Top of a bench pump's case, 1,000 a year. It carries a 2 kg drive, whose thrust stays within itself, and the control panel. Saline drips on it.

Datum, mm: x from mid-width, y from the front edge, z from the lower edge. End caps weld on at x ±135, with outline (y, z) 0,0; 0,29; 97,57; 103,78; 250,78; 250,0.

On top, from below:
- Syringe block: M4 at x 75/125, y 119/235; 3 mm dowels at x 125, y 131/223.
- Motor: M4 at x 93/113, y 147/207.
- Belt space: x 82.5 to 120, y 159 to 195.
- End block: M4 at x -125, y 149/205, floating 0.5 along x.
- Key access, 4 mm: x 74/-124, y 126/228.

On the slope (x, distance up): pane 76 x 44 at -72.5, 49; dial hub 8.4 at 87, 56; film plug 4 x 23 at -26, 61.

Welded on inside:
- Under the slope, M3 bushes 6 mm across for the panel's boards: x -116.5/-28.5, 17/81 up; x 64/101, 24/72 up.
- Under the top, an M4 stud for the earth strap, as the case holds mains: x -114, y 113.

A floor pan takes M3 screws at x 0 and ±95: front underside at y 10.5, through slots in the pan that run along y, and rear at z 67.5.

At 1,000 a year a moulding tool of this size does not pay, so the cover is 1.5 mm DC01 sheet, laser-cut, folded five times and powder-coated after the caps, the bushes and the earth stud are welded on, with the threads masked, and a 12 mm disc round the earth stud too, so that the strap's 8 mm lug sits on bare steel. The coat insulates, so it is the strap on the stud that earths the cover.

All holes for the drive lie in one flat face and are cut in one pass, so the folds do not shift them against each other. M4 screws get 4.5 mm holes, the dowels 3.3 mm. The end block gets slots 5.5 mm long, so it can settle along x. The belt opening is 37.5 x 36 mm.

The slope has a 76.4 x 44.4 mm window, a 12 mm hole for the dial hub and a 7 x 28 mm slot that passes the film plug.

Two 16 mm flanges meet the floor pan. The front one has 4.2 mm holes for pressed-in M3 nuts. The rear one has upright slots, 4.6 mm long, which take up the scatter of the folds.

The part in build123d (millimetres):

```python
"""Cover. The origin is at mid-width and mid-depth, 125 behind the front edge and 7 below the lower edge."""

from math import cos, radians, sin, tan
from build123d import *

CASE_W, CASE_D, CASE_H = 280, 250, 78
FOOT_H = 6
BASE_T = 1
COVER_T, COVER_R = 1.5, 2
LIP_H, CONSOLE_RUN, CONSOLE_ANGLE, STEP_LEAN = 29, 97, 16, 15
COVER_FLANGE = 16
CHEEK_DEPTH = 5
FRONT, REAR = -CASE_D / 2, CASE_D / 2
BASE_TOP = FOOT_H + BASE_T
LIP_Z, DECK_Z = BASE_TOP + LIP_H, BASE_TOP + CASE_H
STEP_Y, STEP_Z = FRONT + CONSOLE_RUN, LIP_Z + CONSOLE_RUN * tan(radians(CONSOLE_ANGLE))
DECK_Y = STEP_Y + (DECK_Z - STEP_Z) * tan(radians(STEP_LEAN))
SIDE = [(FRONT, BASE_TOP), (REAR, BASE_TOP), (REAR, DECK_Z), (DECK_Y, DECK_Z), (STEP_Y, STEP_Z), (FRONT, LIP_Z)]
COVER_W = CASE_W - 2 * CHEEK_DEPTH
WALL_Y = REAR - COVER_T
CASE_SCREW_X, CASE_SCREW_IN, CASE_SLOT_L = (-95, 0, 95), 10.5, 4.6  # the slots take up the scatter of the bends
FRONT_SCREWS = [(x, FRONT + CASE_SCREW_IN) for x in CASE_SCREW_X]
REAR_SCREWS = [(x, DECK_Z - CASE_SCREW_IN) for x in CASE_SCREW_X]
CONSOLE = Plane((0, FRONT, LIP_Z), x_dir=(1, 0, 0), z_dir=(0, -sin(radians(CONSOLE_ANGLE)), cos(radians(CONSOLE_ANGLE))))
TAIL_AT = (-26, 61)
TAIL_SLOT = (7, 28)
WINDOW_AT = (-72.5, 49)
PANE = (76, 44)
PANE_PLAY = 0.4
DIAL_AT = (87, 56)
DIAL_HOLE = 12
AXIS_Y = 52
SPAN_FROM, SPAN_TO = -115, 65
ROD_Y = 51
ROD_SCREW_IN = 9
ROD_SCREWS = [(x, i * ROD_Y) for x in (SPAN_TO + ROD_SCREW_IN, SPAN_FROM - ROD_SCREW_IN) for i in (-1, 1)]
END_T = 20
END_SCREW_Y = 28
END_SLOT_L = 5.5
HOLDER_SCREWS = [(x, y) for x in (10, 60) for y in (-58, 58)]
HOLDER_DOWELS = [(60, y) for y in (-46, 46)]
BRACKET_SCREWS = [(x, y) for x in (28, 48) for y in (-30, 30)]
WELL_FROM = 17.5
WELL_TO = 55
WELL_W = 36
WELL_R = 5.5
DOWEL_D = 3
WALL = Plane((0, WALL_Y, 0), x_dir=(1, 0, 0), z_dir=(0, -1, 0))  # the rear flange's inner face, seen from inside
CLEARANCE = {3: 3.4, 4: 4.5, 5: 5.5}
CLINCH = {3: (4.2, 6.3, 1.5), 4: (5.4, 7.9, 2)}  # shank, body, height


def through(sketch, plane, depth):
    """Cuts a flat pattern that far to both sides of a plane."""
    extrude(plane * sketch, amount=depth, both=True, mode=Mode.SUBTRACT)


def side_outline(inset=0):
    with BuildSketch() as outline:
        Polygon(*SIDE, align=None)
        for corner in SIDE:
            fillet(outline.vertices().sort_by_distance(corner)[0], COVER_R + COVER_T * (corner != (STEP_Y, STEP_Z)))
        if inset:
            offset(amount=-inset)
    return outline.sketch


def console_cutouts():
    with BuildSketch() as cutouts:
        with Locations(WINDOW_AT):
            RectangleRounded(PANE[0] + PANE_PLAY, PANE[1] + PANE_PLAY, 1)
        with Locations(TAIL_AT):
            RectangleRounded(*TAIL_SLOT, 2)
        with Locations(DIAL_AT):
            Circle(DIAL_HOLE / 2)
    return cutouts.sketch


def deck_cutouts():
    with BuildSketch() as cutouts:
        with Locations((SPAN_TO, AXIS_Y)):
            with Locations(((WELL_FROM + WELL_TO) / 2, 0)):
                RectangleRounded(WELL_TO - WELL_FROM, WELL_W, WELL_R)
            with Locations(*HOLDER_SCREWS, *BRACKET_SCREWS):
                Circle(CLEARANCE[4] / 2)
            with Locations(*HOLDER_DOWELS):
                Circle(DOWEL_D / 2 + 0.15)
        with Locations(*[(SPAN_FROM - END_T / 2, AXIS_Y + i * END_SCREW_Y) for i in (-1, 1)]):
            SlotOverall(END_SLOT_L, CLEARANCE[4])
        with Locations(*[(x, AXIS_Y + y) for x, y in ROD_SCREWS]):
            Circle(CLEARANCE[4] / 2)  # for the rods' set screws and their key
    return cutouts.sketch


def round_holes(places, d):
    with BuildSketch() as holes:
        with Locations(*places):
            Circle(d / 2)
    return holes.sketch


def case_slots(places):
    with BuildSketch() as slots:
        with Locations(*places):
            SlotOverall(CASE_SLOT_L, CLEARANCE[3], rotation=90)
    return slots.sketch


with BuildPart() as cover:
    with BuildSketch(Plane.YZ):
        add(side_outline())
        add(side_outline(COVER_T), mode=Mode.SUBTRACT)
        with Locations((FRONT + COVER_FLANGE, BASE_TOP - 1)):
            Rectangle(CASE_D, 2 * COVER_T, align=Align.MIN, mode=Mode.SUBTRACT)
        with Locations((REAR + 1, DECK_Z - COVER_FLANGE)):
            Rectangle(COVER_FLANGE, CASE_H, align=Align.MAX, mode=Mode.SUBTRACT)
    extrude(amount=COVER_W / 2, both=True)
    through(console_cutouts(), CONSOLE, COVER_T)
    through(deck_cutouts(), Plane.XY.offset(DECK_Z), COVER_T)
    through(round_holes(FRONT_SCREWS, CLINCH[3][0]), Plane.XY.offset(BASE_TOP), COVER_T)
    through(case_slots(REAR_SCREWS), WALL, COVER_T)

result = cover.part
```
